A microplate magazine consists of two upright channels. This part joins their feet and rests loose on a machine's deck. Datum: the stack's middle, deck top at Z = 0, X along the plate, Y forward.

- The channels pass down through it. Together they measure 132 x 91 mm outside, with 3 mm corners.
- M3 threads project 6.5 mm from them at Z = 18.5: at X = ±24 and ±55 front and rear, and at Y = 0 on both ends. Nuts go on from outside. The end studs are in place when a channel is lowered in.
- The deck's opening is 156 x 97 mm, crossed by one of 167 x 43 mm. The deck ends at Y = 53. Guides under the deck keep the magazine upright and centred, with 0.2 mm of play each way.
- An identical magazine stands 122 mm away in Y.
- Fingers reach the plates through a gap between the channels, 20 mm wide up to Z = 27.
- Load: 60 N, set down many times a day, in a dry laboratory.
- 300 a year.

The base has to bridge the deck's opening, hold two channels square and survive being set down hard. At 300 a year a mould is not worth its cost, so it is milled from acetal plate, which also slides on the deck without scratching it.

The flange is 176 x 114 x 6 mm. It overlaps the opening by about 4.5 mm at the ends and in front and by 12.5 mm at the rear, and leaves 8 mm to the next magazine.

A collar rises to Z = 27. Its opening is 132 x 91.3 mm, so each side of a channel has 0.15 mm of play, and a 0.6 mm chamfer leads the channels in. The end walls are 3.5 mm thick, which leaves 3 mm of thread for the nuts. Ten 3.4 mm holes share the 60 N, 6 N each.

The front and rear walls are open in the middle, 15 mm wide at the flange and 20 mm at the top, so the finger gap runs on down.

CAD program (build123d, mm):

```python
"""Magazine base, about the stack's middle. Here the deck's top is at Z = 171, not 0."""

from build123d import *

RIGHT = (1, 0, 0)
FRONT = (0, 1, 0)
SIDES = (-1, 1)
UNDER = (Align.CENTER, Align.CENTER, Align.MAX)
CLEARANCE = {1.6: 1.8, 2: 2.4, 2.5: 2.9, 3: 3.4, 4: 4.5}
SHEET = 1.5
BEND_R = 1.5
DECK_TOP = 171
CHANNEL_X = 66
CHANNEL_Y = 45.5
SLOT_KNEE = 21.5
SLOT_FOOT = 10
KNEE_Z = 210
FLANGE_X, FLANGE_REAR, FLANGE_FRONT, FLANGE_T, FLANGE_CHAMFER = 88, 61, 53, 6, 1
COLLAR_T, COLLAR_TOP, COLLAR_GAP, COLLAR_STUD_X, COLLAR_STUD_Z = 3.5, 198, 7.5, (24, 55), 189.5
COLLAR_PLAY, COLLAR_LEAD = 0.15, 0.6  # on each wing of a channel
HALVES = [Rot(0, 0, 0), Rot(0, 0, 180)]


def facing(way, point, across=None):
    """A place at point whose z axis looks that way."""
    return Location(Plane(point, x_dir=across or (FRONT if way[0] else RIGHT), z_dir=way))


def bore(places, d, start, end, mode=Mode.SUBTRACT):
    """A hole at each place, between two depths under it."""
    with Locations(*[place * Pos(0, 0, -start) for place in places]):
        Cylinder(d / 2, end - start, align=UNDER, mode=mode)


WING_STUDS = [facing((0, s, 0), (x, s * (CHANNEL_Y - SHEET), COLLAR_STUD_Z)) for s in SIDES for x in COLLAR_STUD_X]  # set screws, put into flush nuts once the channel stands in its collar
WEB_STUD = facing(RIGHT, (CHANNEL_X - SHEET, 0, COLLAR_STUD_Z))
COLLAR_STUDS = [*WING_STUDS, WEB_STUD]
NUT_SEAT = SHEET + COLLAR_T  # how far each nut stands from its stud's head

top = DECK_TOP + FLANGE_T
with BuildPart() as base:
    with BuildSketch(Plane.XY.offset(DECK_TOP)):
        with Locations((0, (FLANGE_FRONT - FLANGE_REAR) / 2)):
            RectangleRounded(2 * FLANGE_X, FLANGE_FRONT + FLANGE_REAR, 3)
    extrude(amount=FLANGE_T)
    chamfer(base.edges().group_by(Axis.Z)[-1], FLANGE_CHAMFER)
    with BuildSketch(Plane.XY.offset(top)):
        RectangleRounded(2 * (CHANNEL_X + COLLAR_T), 2 * (CHANNEL_Y + COLLAR_T), 3)
    extrude(amount=COLLAR_TOP - top)
    with BuildSketch(Plane.XY.offset(DECK_TOP)):
        RectangleRounded(2 * CHANNEL_X, 2 * (CHANNEL_Y + COLLAR_PLAY), BEND_R + SHEET)
    extrude(amount=COLLAR_TOP - DECK_TOP, mode=Mode.SUBTRACT)
    chamfer(base.faces().sort_by(Axis.Z)[-1].inner_wires()[0].edges(), COLLAR_LEAD)
    with BuildSketch(Plane.XZ) as gap:
        Polygon((-COLLAR_GAP, top), (COLLAR_GAP, top), (SLOT_FOOT, COLLAR_TOP), (SLOT_KNEE, COLLAR_TOP), (0, KNEE_Z), (-SLOT_KNEE, COLLAR_TOP), (-SLOT_FOOT, COLLAR_TOP), align=None)
        fillet([v for v in gap.vertices() if abs(abs(v.X) - SLOT_FOOT) < 0.1], 3)
        fillet(gap.vertices().group_by(Axis.Y)[0], 2)
    extrude(amount=FLANGE_REAR, both=True, mode=Mode.SUBTRACT)
    bore([half * stud for half in HALVES for stud in COLLAR_STUDS], CLEARANCE[3], -NUT_SEAT, 0)

result = base.part
```
